A pair of crimped signal pins must be held and insulated in a metal screen tube, in 2,000,000 connectors a year. The pair should have 100 ± 5 ohms.

Measure forwards from the ferrule face on which the insulator rests. The tube's bore is an oval of 5.3 × 3.3 mm. On its floor, at 9.1 mm, is a dimple 0.3 mm high, 0.6 mm across its top and 1.2 mm at its foot, which must stop the insulator from moving forwards.

The pins lie 2.0 mm apart. Each has a 0.75 mm shank ahead of 4.2 mm, a crimp barrel of 1.0 mm from there to 2.3 mm, squeezed to 0.85 mm between 3.55 and 2.45 mm, and a 1.35 mm collar from 2.3 to 1.8 mm, with a 0.9 mm mouth for the wire in its rear face. From there to 1.3 mm the wire is bare and 0.5 mm thick. Behind 1.3 mm come the 1.2 mm cable cores, which draw together towards the cable: their centres are 2.0 mm apart until 1.0 mm, and 1.18 mm apart at 0.7 mm behind the ferrule face. The pins are exposed ahead of 10.2 mm.

Each pin is pushed back with 15 N. The pair carries 60 V, at up to 105 °C.

Splitting the insulator along the pins' plane gives open beds and a straight-pull mould. One piece would need core pins 10 mm long, only 0.8 mm thick over the front 6 mm, and could not enclose the collars. A peg of 0.6 mm on one side and its hole on the other let the same piece serve as both halves.

PP with 30% glass has a low permittivity, about 2.6. With the 0.75 mm shanks that gives an estimated 102 ohms. The bed widens to 1.1 mm round the barrel, for about 103 ohms where it is crimped. The 0.05 mm of air round the pair adds just under 1 ohm to either, which keeps both below 105. The full-size barrel and the collar fall below the band, which this piece cannot cure.

Each collar lies in a closed pocket and bears on about 0.8 mm², or 19 MPa at 15 N. The pockets stay 0.6 mm apart. A groove 0.35 mm deep in the underside takes the tube's dimple and ends against it.

The outside is 5.2 × 3.2 mm, 0.05 mm clear all round. The bore's own 5.3 × 3.3 mm would leave no play for moulding tolerance, so an oversize pair would jam in the tube. The pair can lift 0.1 mm off the tube's floor, and 0.2 mm of the dimple's height still stops it.

The part in CadQuery (millimetres):

```python
"""One of the insulator's two like halves, drawn as the lower one.

x runs backwards along the tube's axis. The ferrule face is at x = 18.7 (PLUG_X),
so what the brief places at d mm lies at x = 18.7 - d.
"""

import math

import cadquery as cq

EDGE_R = 0.2
SOFT_R = 0.3
PITCH = 2.0  # of the pins, and of the centres of every oval
PLAY = 0.05
SLIDE = 0.1
SHELL_R = 1.9
SHELL_T = 0.25
DIMPLE_X, DIMPLE_D, DIMPLE_H = 9.6, 0.6, 0.3
SHELL_BORE = SHELL_R - SHELL_T
PLUG_X = 18.7
SHANK_D = 0.75
BARREL_X = 14.5
RING_X = 16.4
RING_D = 1.35
PIN_END = 16.9
CUP_D = 0.65
INSULATOR_X, HOLLOW_D, PEG_X, PEG_Y, PEG_D, PEG_H = 8.5, 1.1, 12.0, 1.95, 0.6, 0.5
CORE_D = 1.2
CORE_Y = 0.59
FOIL_X = 19.7
CORE_X = 17.4
FAR = 12  # sizes the box that cuts away the upper half

shank_r, ring_r = (SHANK_D + PLAY) / 2, (RING_D + PLAY) / 2
outside_r = SHELL_BORE - PLAY  # clear of the tube all round, for moulding tolerance

half = (
    cq.Workplane("YZ", origin=(INSULATOR_X, 0, 0))
    .slot2D(PITCH + 2 * outside_r, 2 * outside_r)
    .extrude(PLUG_X - INSULATOR_X)
    .faces("<X")
    .edges()
    .chamfer(EDGE_R)
)

# Each pin and core has its own bed; the collar's pocket holds the pin both ways
pin_bed = (
    cq.Workplane("XY", origin=(0, PITCH / 2, 0))
    .polyline([
        (INSULATOR_X, 0), (INSULATOR_X, shank_r), (BARREL_X - SOFT_R, shank_r), (BARREL_X - SOFT_R, HOLLOW_D / 2),
        (RING_X - PLAY, HOLLOW_D / 2), (RING_X - PLAY, ring_r), (PIN_END + PLAY, ring_r), (PIN_END + PLAY, CUP_D / 2),
        (CORE_X, CUP_D / 2), (CORE_X, 0),
    ])
    .close()
    .revolve(360, (0, 0, 0), (1, 0, 0))
)

# The core spreads from the cable's lay to the pins' pitch
bend_x, foil_x = CORE_X + SOFT_R, FOIL_X - SOFT_R
slope = math.atan2(PITCH / 2 - CORE_Y, foil_x - bend_x)
tangent = 2 * CORE_D * math.tan(slope / 2)  # from the corner to either end of its arc
core_path = (
    cq.Workplane("XY")
    .moveTo(CORE_X - PLAY, PITCH / 2)
    .lineTo(bend_x - tangent, PITCH / 2)
    .tangentArcPoint(
        (bend_x + tangent * math.cos(slope), PITCH / 2 - tangent * math.sin(slope)), relative=False
    )
    .lineTo(foil_x, CORE_Y)
    .wire()
)
core_bed = (
    cq.Workplane("YZ", origin=(CORE_X - PLAY, PITCH / 2, 0))
    .circle((CORE_D + PLAY) / 2)
    .sweep(core_path)
)

beds = pin_bed.union(core_bed).mirror("XZ", union=True)
upper = cq.Workplane("XY").box(2 * FAR, FAR, FAR, centered=(False, True, False))
half = half.cut(beds).cut(upper)

# A peg and its hole, and the groove in which the tube's dimple runs
peg = cq.Workplane("XY").center(PEG_X, PEG_Y).circle(PEG_D / 2).extrude(PEG_H, both=True)
peg_hole = (
    cq.Workplane("XY")
    .center(PEG_X, -PEG_Y)
    .circle((PEG_D + PLAY) / 2)
    .extrude(PEG_H + SLIDE, both=True)
)
groove_w = DIMPLE_D + 2 * (DIMPLE_H + PLAY)
groove = (
    cq.Workplane("XY", origin=(INSULATOR_X, 0, -outside_r))
    .slot2D(2 * (DIMPLE_X - INSULATOR_X) + groove_w, groove_w)
    .extrude(DIMPLE_H + PLAY, taper=45)
)

result = half.union(peg).cut(peg_hole).cut(groove)
```
